Two round access openings of 87 mm in a robot's aluminium arm, one facing up and one facing down, are to be closed by the same cover, 1,000 a year, against dust and fingers indoors. Each sits on a flat 106 mm wide with four M3 threads on a 108 x 80 mm rectangle; taken from that rectangle's centre, one opening is central and the other lies 8 mm off along the arm. A second arm swings past 19 mm above the upper flat, and nothing but a hand ever loads the cover.

With 1,000 a year and no load, a moulded shell is the cheap answer. It is ABS in a flame-retardant grade, 2.5 mm thick, from a simple two-plate tool.

The cover is 132 x 98 mm, so it stays on the 106 mm flat. It spans the 87 mm opening in both positions, even with the 8 mm offset, so one tool serves both. Its height is 13 mm, which leaves 6 mm under the passing arm.

The lower 6 mm of the sides stand almost upright with about 1° of draft, and above that they slope in to a rounded top. At each corner a recess 7 mm wide runs out to the side. The M3 head sits in it on a 2.5 mm floor, below the top face, and the tool needs no slide to form it.

The model, in CadQuery:

```python
"""Arm cover. Closes the openings over the shoulder and under the elbow."""

import cadquery as cq

UP = (0, 0, 1)
CLEAR = {3: 3.4, 4: 4.5, 5: 5.5, 6: 6.6, 8: 9, 10: 11}

COVER_WALL = 2.5
COVER_L = 132
COVER_W = 98
COVER_H = 13
COVER_SCREWS = (54, 40)


def pad(inset, z):
    """A plan for tapered(): a rectangle with round corners."""
    return (
        cq.Sketch()
        .rect(COVER_L - 2 * inset, COVER_W - 2 * inset)
        .vertices()
        .fillet(max(10 - inset, 0.5))
        .reset()
        .moved(cq.Location(cq.Vector(0, 0, z)))
    )


def tapered(plan, *levels):
    """Ruled through plan(inset, z) for each (z, inset)."""
    return cq.Workplane("XY").placeSketch(*[plan(inset, z) for z, inset in levels]).loft(ruled=True)


def notch(at, toward, grow, z0, z1):
    """A drafted recess for a screw's head, open toward the cover's side; z0 is its floor."""
    width = 7 + 2 * grow
    return (
        cq.Workplane(cq.Plane(origin=(*at, z0), xDir=toward, normal=UP))
        .center(10, 0)
        .slot2D(20 + width, width)
        .extrude(z1 - z0, taper=-2)
    )


def arm_cover_body(inset=0):
    screws = [(x, y) for y in (-COVER_SCREWS[1], COVER_SCREWS[1]) for x in (-COVER_SCREWS[0], COVER_SCREWS[0])]
    body = (
        tapered(pad, (-1 if inset else 0, inset), (6 - inset * 0.3, inset + 0.12), (COVER_H - inset, inset * 0.7 + 4.5))
        .edges(">Z")
        .fillet(4 - inset)
    )
    for x, y in screws:
        body = body.cut(notch((x, y), (0, y, 0), inset * 0.8, -2 if inset else COVER_WALL, COVER_H + 1))
    if not inset:
        body = body.cut(cq.Workplane("XY").pushPoints(screws).circle(CLEAR[3] / 2).extrude(COVER_WALL))
    return body


result = arm_cover_body().cut(arm_cover_body(COVER_WALL))
```
